The electrical gear of a rail cart is wired on the bench, then put into its cabinet in one piece. This part carries that gear; six a year are needed.

Positions are from the centre of the gear's field, right and up.
- The cabinet's opening is 810 × 450 mm, its centre 25 mm below the datum.
- Four stand-offs with M6 threads: 380 mm each side, at −25 and +175 mm. They leave 17 mm behind, out of reach once fitted.
- Two top-hat rails, centred at (175, 85) and (175, −100), screws 350 mm apart; one at (−265, −150), screws 200 mm apart.
- Two inverters of 5.5 kg at (−290, 50) and (−120, 50), screws 120 × 250 mm.
- Earth bar at (−75, −173), screws 110 mm apart.
- All gear takes M5 screws, about 17 kg together. The cart starts and stops gently.

Everything is screwed on from the front, and once the panel is fitted nobody can hold a nut behind. The panel is therefore thick enough to be tapped: 5 mm of S235 gives an M5 screw about six threads. Sixteen such holes take the rails, inverters and earth bar.

The outline is 790 × 380 mm. It passes the 810 mm opening with 10 mm to spare each side, and its top edge stays 10 mm below the opening's upper edge. The loaded panel goes straight in from the front.

Four 6.6 mm holes fit the stand-offs' M6 screws. They lie 15 mm from the side edges, outside the gear, so a driver reaches them with everything wired.

The plate is laser-cut flat, with 5 mm corner radii and no folds. Zinc plating protects it and keeps the surface conductive under the gear.

The part in OpenSCAD (millimetres):

```openscad
// Mounting panel.

$fn = 96;

OPENING_X = -1685;
DUCT_X = -1950;
PANEL_X = OPENING_X;
PANEL_Z = 385;
PANEL_W = 790;
PANEL_H = 380;
PANEL_T = 5;
PANEL_R = 5;
PANEL_SCREWS = [for (dx = [-380, 380], dz = [-25, 175]) [PANEL_X + dx, PANEL_Z + dz]];
UPPER_Z = 470;
LOWER_Z = 285;
TERMINAL_Z = 235;
DIN_X = -1510;
DIN_SCREWS = 350;
TERMINAL_SCREWS = 200;
INVERTER_XS = [-1975, -1805];
INVERTER_Z = 435;
INVERTER_SCREWS = [120, 250];
EARTH_X = -1760;
EARTH_Z = 212;
EARTH_SCREWS = 110;

function pair(across) = [[-across / 2, 0], [across / 2, 0]];

function corners(size) =
    [for (x = [-size[0] / 2, size[0] / 2], y = [-size[1] / 2, size[1] / 2]) [x, y]];

function about(centre, points) = [for (p = points) centre + p];

DIN_SCREW_PLACES = concat(
    about([DIN_X, UPPER_Z], pair(DIN_SCREWS)),
    about([DIN_X, LOWER_Z], pair(DIN_SCREWS)),
    about([DUCT_X, TERMINAL_Z], pair(TERMINAL_SCREWS))
);
INVERTER_SCREW_PLACES =
    [for (x = INVERTER_XS, p = about([x, INVERTER_Z], corners(INVERTER_SCREWS))) p];
EARTH_SCREW_PLACES = about([EARTH_X, EARTH_Z], pair(EARTH_SCREWS));

module holes(places, d) {
    for (p = places)
        translate(p)
            circle(d = d);
}

module mounting_panel() {
    linear_extrude(PANEL_T)
        difference() {
            offset(r = PANEL_R)
                square([PANEL_W - 2 * PANEL_R, PANEL_H - 2 * PANEL_R], center = true);
            translate([-PANEL_X, -PANEL_Z]) {
                holes(PANEL_SCREWS, 6.6);
                holes(concat(DIN_SCREW_PLACES, INVERTER_SCREW_PLACES, EARTH_SCREW_PLACES), 5);
            }
        }
}

mounting_panel();
```
